Two cross tubes join the side plates of a wheelchair's backrest and support its cushion, which has no board of its own.

- The side plates' inner faces are 426 mm apart.
- At each end a tapped end fitting with a 1.5 mm flange comes between tube and plate; it is glued into the tube.
- A 100 kg user sits against a back that leans 11.5 degrees, on an 8 degree ramp. That pushes 981 x sin 19.5° = 327 N square to the back. Assume that one tube may take it all at mid-span.
- The tube should not be felt to give: 3 mm at most.
- Low mass; damp and sweat.
- 400 a year.

The tube works as a beam between two plates, so a stock round tube, sawn square, is enough. Its length is 426 less two 1.5 mm flanges: 423 mm.

I take 20 x 1.5 mm in 6061-T6. With 327 N at mid-span the moment is 35 N m. The section has 375 mm³, so the stress is 92 MPa, against a yield of 240. It bends by about 2 mm, within the 3 allowed. In use the cushion spreads the load and both figures fall.

The 17 mm bore leaves room for a fitting with a full M6 thread. The tube itself gets no holes or threads: nothing weakens it at mid-span, and the cushion finds no edges to rub on. 6061 stands up well to damp and sweat.

CAD program (CadQuery, mm):

```python
"""Back tube."""

import cadquery as cq

Y_RAIL = 213  # inner face of seat rails and back uprights
TUBE_D, TUBE_WALL = 20, 1.5
INSERT_FLANGE = 1.5

half = Y_RAIL

tube = (
    cq.Workplane("XY")
    .circle(TUBE_D / 2)
    .circle(TUBE_D / 2 - TUBE_WALL)
    .extrude(half - INSERT_FLANGE, both=True)
)

result = tube
```
